The lifting screw of a car jack ends in a flat round head, 24 mm in diameter, and on that head it needs something for a crank to hook into. The crank's hook is bent from 9 mm rod to an inside radius of 9.5 mm. It must drop in by feel, sit loosely enough for the crank to slope, and turn the screw with 25 N m in either direction. Before the load comes on, the user also turns the screw here with bare fingers. The part stays on the screw for good, and the two are hardened and tempered together. 100,000 a year are needed.

A hook can turn a flat lug by bearing on its two faces, and fingers can turn it too. So the eye is a lug 7 mm thick and 28 mm wide with a 14.5 mm hole, which leaves the 9 mm rod 5.5 mm of room. Beyond the hole the rim is 5.25 mm deep, so it passes easily inside the hook's bend.

The lug grows out of a round foot, 18 mm in diameter. The foot lets it be friction welded to the screw's head, and at 25 N m the weld sees only 22 MPa in shear. Lug and foot together are too much metal to upset from the end of the screw's own rod, hence a separate piece.

It is drop forged in 23MnB4, which hardens well, then trimmed and pierced. The dies part along the middle of the lug, the sides have 7 degrees of draft, and the edges are rounded to 1.5 mm, which also suits the fingers.

A foot of the final length can't be forged and welded to size: its flat end has no draft, and it has no length to spare for the metal that the weld burns off, about 3 mm. So the forging's foot is 4.5 mm longer at its full 18 mm, with 7 degrees of draft on its end too. The draft slopes that end back by 1.1 mm at the top and bottom of the foot. Facing takes off 1.5 mm to make it flat, which leaves 3 mm for the weld.

The model is the forging, trimmed and pierced but not yet faced. Its origin is where the foot ends once it is welded.

The model, in CadQuery:

```python
"""Drive eye, as forged. Along X from where its round foot ends once welded; the dies part on XY."""

import math

import cadquery as cq

EYE_T, EYE_D, EYE_HOLE, EYE_X, EYE_L, EYE_EDGE, FORGE_DRAFT = 7, 28, 14.5, 14.5, 27, 1.5, 7
EYE_FOOT_D, EYE_FOOT_L = 18, 6  # the eye is forged apart and friction welded on, as the rod's end can't be upset so far
EYE_SPARE = 4.5  # more foot on the forging: 1.5 to face its drafted end flat, and 3 that the weld burns off

outline = (
    cq.Sketch()
    .push([(EYE_X, 0)])
    .circle(EYE_D / 2)
    .reset()
    .push([(EYE_L / 2, 0)])
    .rect(EYE_L, 2 * EYE_D, mode="i")
    .reset()
    .vertices(">X")
    .fillet(EYE_T / 2)
    .reset()
)

hole = cq.Solid.makeCone(
    EYE_HOLE / 2,
    EYE_HOLE / 2 + EYE_T / 2 * math.tan(math.radians(FORGE_DRAFT)),
    EYE_T / 2,
    pnt=cq.Vector(EYE_X, 0, 0),
    dir=cq.Vector(0, 0, 1),
)

# The dies' room for the foot, its end drafted to both sides of their parting
rise = EYE_D / 2 * math.tan(math.radians(FORGE_DRAFT))
room = (
    cq.Workplane("XZ", origin=(0, EYE_D / 2, 0))
    .polyline([
        (-EYE_SPARE, 0),
        (rise - EYE_SPARE, EYE_D / 2),
        (EYE_L, EYE_D / 2),
        (EYE_L, -EYE_D / 2),
        (rise - EYE_SPARE, -EYE_D / 2),
    ])
    .close()
    .extrude(EYE_D)
)

# The foot's profile, its corner rounded by EYE_EDGE; it starts too long, and the room trims it
slope = math.atan2(EYE_FOOT_D / 2 - EYE_T / 3, EYE_FOOT_L - EYE_EDGE)
setback = EYE_EDGE * math.tan(slope / 2)
foot = (
    cq.Workplane("XY")
    .moveTo(-2 * EYE_SPARE, 0)
    .lineTo(EYE_FOOT_L, 0)
    .lineTo(EYE_FOOT_L, EYE_T / 3)
    .lineTo(EYE_EDGE + setback * math.cos(slope), EYE_FOOT_D / 2 - setback * math.sin(slope))
    .tangentArcPoint((EYE_EDGE - setback, EYE_FOOT_D / 2), relative=False)
    .lineTo(-2 * EYE_SPARE, EYE_FOOT_D / 2)
    .close()
    .revolve(360, (0, 0, 0), (1, 0, 0))
    .intersect(room)
)

eye = (
    cq.Workplane("XY")
    .placeSketch(outline)
    .extrude(EYE_T / 2, taper=FORGE_DRAFT)
    .cut(cq.Workplane(obj=hole))
    .faces(">Z")
    .edges()
    .fillet(EYE_EDGE)
    .mirror("XY", union=True)
    .union(foot)
)

result = eye
```
